Wet slides pass smear down over a row of air holes that dry them. Drops must not fall into those holes, and the air should flow along the slide. Design the baffle that sees to both.

The datum is the midpoint between two 3.4 mm screw holes in the platen, at x ±21, on the seat's surface; y is the direction of travel. The seat is 61 wide and runs from y −5.5 to 7. Behind it is a dam 3 high and 2 thick. In front of it is a wall 7 high. The seat drains into the trough through a notch in this wall, 6 wide at x −21. The air holes are 7 across, at x 0, ±10 and ±20 on the line y 14, and lie 11 below the seat. Air blows straight up.

Slides pass 8.2 above the seat, on rails 61 apart. Stay at least 1 below them. Screw heads are 5.6 across. The bench may slope 0.3°. Drops contain water, stain and some methanol. Build rate: 1,000 a year.

One folded strip does both jobs: a foot on the seat, an upright, and a roof over the holes. It is laser cut from 0.8 stainless 304, which stands the wet stain, and has two bends.

The roof reaches y 18.5, 1 beyond the edges of the air holes. At 54 wide it covers their 47 row with 3.5 over at each end. Air that rises against it is turned and leaves under the slide, in the direction of travel.

The roof's far edge is its highest point, 1.2 below the slides. From there it falls about 5° back toward the upright, far more than the bench can tilt it. Drops therefore run back, down the upright's front and over the foot to the seat, which drains.

The upright stands only 0.8 from the dam. That leaves the foot flat under the screw heads, clear of the bend.

The part in build123d (millimetres):

```python
"""Air baffle. Roofs the air holes, turns the drying air along the slide, and leads the drops that it takes off back to the trough.

Drawn in the machine's coordinates: the brief's datum lies at x 126, y 127, z 126."""

from math import radians, tan
from build123d import *

DRAFT = 1
T = 2
CLEAR = {3: 3.4, 4: 4.5}
TRACK_X = 126
LAND = 134
RELIEF = LAND - 1
RAIL_W = 2.5
TROUGH_Y = (-88, 119)
PLATEN_END = 136
PLATEN_SCREWS = [(TRACK_X + dx, y) for y in (-183, 127) for dx in (-21, 21)]
DUCT_Y = 143
AIR_HOLE_D = 7
AIR_Y = DUCT_Y - 2
BAFFLE_T = 0.8
BAFFLE_SEAT = 126
SEAT_Y = (TROUGH_Y[1] + RAIL_W, PLATEN_END - 2)
SUB = Mode.SUBTRACT


def at_x(x):
    return Plane.YZ.offset(x)


def at_z(z):
    return Plane.XY.offset(z)


def lean(height, angle=DRAFT):
    return height * tan(radians(angle))


def turned(outline, bore=0):
    with BuildPart() as p:
        with BuildSketch(Plane.XZ):
            Polygon((bore / 2, outline[0][1]), *outline, (bore / 2, outline[-1][1]), align=None)
        revolve(axis=Axis.Z)
    return p.part


def pegs(plane, points, d, height, taper=0, mode=Mode.ADD):
    """Feature: round bosses that stand on the plane and narrow by taper."""
    peg = turned([(d / 2, 0), (d / 2 - lean(abs(height), taper), height)])
    add([plane * Pos(*point) * peg for point in points], mode=mode)


def holes(plane, points, d, depth, taper=0):
    pegs(plane, points, d, depth, taper, SUB)


def folded(plane, path, width, t=T, radius=None):
    """A strip of sheet along the middle line path, bent at the inside radius given, or else at one thickness."""
    points, inside = [Vector(point) for point in path], radius or t
    normals = [Vector(0, 0, 1).cross(b - a).normalized() for a, b in zip(points, points[1:])]
    mitres = [(a + b) * t / 2 / (1 + a.dot(b)) for a, b in zip(normals[:1] + normals, normals + normals[-1:])]
    right, left = [[point + mitre * side for point, mitre in zip(points, mitres)] for side in (-1, 1)]
    with BuildPart() as p:
        with BuildSketch(plane) as s:
            Polygon(*right, *left[::-1], align=None)
            for a, b, *bend in zip(normals, normals[1:], left[1:], right[1:]):
                for corner, r in zip(bend if a.cross(b).Z > 0 else bend[::-1], (inside, inside + t)):
                    fillet(s.vertices().sort_by_distance(corner)[0], r)
        extrude(amount=width, dir=plane.z_dir)
    return p.part


low, upright, eaves = BAFFLE_SEAT + BAFFLE_T / 2, SEAT_Y[1] - 1.2, AIR_Y + AIR_HOLE_D / 2 + 1
with BuildPart() as p:
    add(folded(at_x(TRACK_X - 27), [(122, low), (upright, low), (upright, RELIEF - 1.5), (eaves, RELIEF - BAFFLE_T / 2)], 2 * 27, BAFFLE_T, 1.5))
    holes(at_z(BAFFLE_SEAT), PLATEN_SCREWS[2:], CLEAR[3], BAFFLE_T)

result = p.part
```
